The fixed core of a drone motor needs designing. Heights are along the motor's axis, z up.

It stands at z = 5.5 in an 86.1 mm recess, on four M4 screws from below at radius 36.5 and 49, 131, 225 and 315 degrees. The stator, 56 mm bore and 20 high, is bonded on from z = 16. Two bearings, 12 x 24 x 6, sit at z = 14 and 30 with a spacer between their outer rings. They go in from below. A cover holds them with three M3 screws at radius 19.5, z = 14.

The rotor turns above and outside: its magnet ring starts at z = 12, and its top clears z = 38.5, except for a 17 mm nose that comes down to z = 36.8. Lift of 150 N pushes the upper outer ring upward, and the torque peaks at 6 N m. Cooling air and three leads must reach the windings from below. The leads end in a plug of 20 x 7.5 mm, which must pass through the part with them and is plugged in below it, on the side at 270 degrees. 12,000 a year.

Lift arrives at the upper bearing's outer ring, so the 24 mm bore ends at z = 36 in a lip 1.6 mm thick. Its 21 mm opening lets the rotor's nose turn freely. Both bearings share one straight bore, turned from below in a single cut, which keeps them in line.

The stator rests on a shoulder at z = 16 and is bonded on a 55.95 mm seat. At 6 N m the bond sees only about 0.06 MPa.

The flange is 86 mm across and 5.5 thick, enough thread for the M4 screws. It stops 1 mm below the magnet ring. Four curved windows between the screws pass the air and the leads.

I die cast it in A380, which carries heat away from the stator. Between bearing tower and stator seat it is hollow from below, with three spokes that hold the cover's screws. Only seats, faces and threads are machined.

CAD program (CadQuery, mm):

```python
"""Stator carrier."""

import math
import cadquery as cq

DIE_DRAFT = 2
CARRIER_D = 86
CARRIER_Z = 5.5
FLANGE_TOP = 11
CARRIER_TOP = 37.6
MOUNT_R = 36.5
STATOR_BORE = 56
STATOR_Z = 16
AIR_WAY = (30.8, 41, 28)  # four windows in the carrier's flange: from, to, half angle
BEARING_D = 24
BEARING_W = 6
BEARING_Z = 14
SPACER_L = 10
LIP_D = 21
UPPER_BEARING_Z = BEARING_Z + BEARING_W + SPACER_L
BEARING_TOP = UPPER_BEARING_Z + BEARING_W
COVER_SCREW_R = 19.5


def tan(angle):
    return math.tan(math.radians(angle))


def on_circle(radius, angles):
    return [(radius * math.cos(math.radians(angle)), radius * math.sin(math.radians(angle))) for angle in angles]


MOUNT_ANGLES = (49, 131, 225, 315)  # uneven, so that the motor fits one way, with its leads at the plug's side
MOUNT_HOLES = on_circle(MOUNT_R, MOUNT_ANGLES)
COVER_ANGLES = (60, 180, 300)
COVER_HOLES = on_circle(COVER_SCREW_R, COVER_ANGLES)


def level(z):
    return cq.Workplane("XY", origin=(0, 0, z))


def turned(profile):
    """A (radius, height) profile revolved about the Z axis."""
    return cq.Workplane("XZ").polyline(profile).close().revolve(360, (0, 0), (0, 1))


def bore(z, d, height, at):
    return level(z).pushPoints(at).circle(d / 2).extrude(height)


def carrier_hollow():
    """Under the carrier's roof: the room round the bearing tower, less three spokes with bosses."""
    roof, foot, tower = CARRIER_TOP - 2.5, BEARING_Z, BEARING_D / 2 + 2.4

    def wide(z):
        return STATOR_BORE / 2 - 2.3 - (z - CARRIER_Z) * tan(DIE_DRAFT)

    hollow = turned([(0, CARRIER_Z - 1), (wide(CARRIER_Z - 1), CARRIER_Z - 1), (wide(roof - 1), roof - 1), (wide(roof) - 1, roof), (tower + 1.7, roof),
                     (tower + 0.72, roof - 1), (tower, foot), (0, foot)])
    top = BEARING_Z + 2
    length = 0.7 * COVER_SCREW_R
    spoke = (
        cq.Workplane("XY", origin=(1.05 * COVER_SCREW_R, 0, top))
        .rect(length, 1.8)
        .workplane(offset=roof - top)
        .rect(length, 1.8 + 2 * (roof - top) * tan(DIE_DRAFT))
        .loft(ruled=True)
    )
    boss = turned([(0, foot), (2.7, foot), (3.4, roof), (0, roof)]).translate((COVER_SCREW_R, 0, 0))
    for angle in COVER_ANGLES:
        hollow = hollow.cut(spoke.rotate((0, 0, 0), (0, 0, 1), angle))
        hollow = hollow.cut(boss.rotate((0, 0, 0), (0, 0, 1), angle))
    return hollow


def sector(inset):
    """The outline of a window, drawn in by inset on every side."""
    inner, outer, half = AIR_WAY
    inner, outer = inner - 0.1 + inset, outer + 0.1 - inset
    inner_half = half - math.degrees(math.asin(inset / inner))
    outer_half = half - math.degrees(math.asin(inset / outer))
    a, b, c = on_circle(inner, (-inner_half, 0, inner_half))
    d, e, f = on_circle(outer, (-outer_half, 0, outer_half))
    return (
        cq.Sketch()
        .segment(a, d)
        .arc(d, e, f)
        .segment(f, c)
        .arc(c, b, a)
        .assemble()
        .vertices()
        .fillet(2 - inset)
    )


def air_way():
    """A window under the windings; the phase leads and their plug pass through one of them."""
    depth = FLANGE_TOP + 1 - CARRIER_Z
    bottom, top = sector(depth * tan(DIE_DRAFT)), sector(0)
    return level(CARRIER_Z).placeSketch(bottom, top.moved(cq.Location(cq.Vector(0, 0, depth)))).loft(ruled=True)


seat, shoulder, rim = STATOR_BORE / 2 - 0.025, STATOR_BORE / 2 + 1.5, CARRIER_D / 2
carrier = turned([(0, CARRIER_Z), (rim - 0.5, CARRIER_Z), (rim, CARRIER_Z + 0.5), (rim, FLANGE_TOP), (shoulder, FLANGE_TOP), (shoulder, STATOR_Z), (seat, STATOR_Z),
                  (seat, CARRIER_TOP - 0.8), (seat - 0.8, CARRIER_TOP), (0, CARRIER_TOP)])
carrier = carrier.cut(carrier_hollow())
carrier = carrier.cut(
    turned([(0, BEARING_Z), (BEARING_D / 2 + 0.4, BEARING_Z), (BEARING_D / 2, BEARING_Z + 0.4), (BEARING_D / 2, BEARING_TOP), (LIP_D / 2, BEARING_TOP),
            (LIP_D / 2, CARRIER_TOP), (0, CARRIER_TOP)])
)
carrier = carrier.cut(bore(CARRIER_Z, 4, FLANGE_TOP - CARRIER_Z, MOUNT_HOLES))
window = air_way()
for angle in range(0, 360, 90):
    carrier = carrier.cut(window.rotate((0, 0, 0), (0, 0, 1), angle))
carrier = carrier.cut(bore(BEARING_Z, 3, 8, COVER_HOLES))
carrier = carrier.cut(bore(BEARING_Z, 2.5, 10, COVER_HOLES))

result = carrier
```
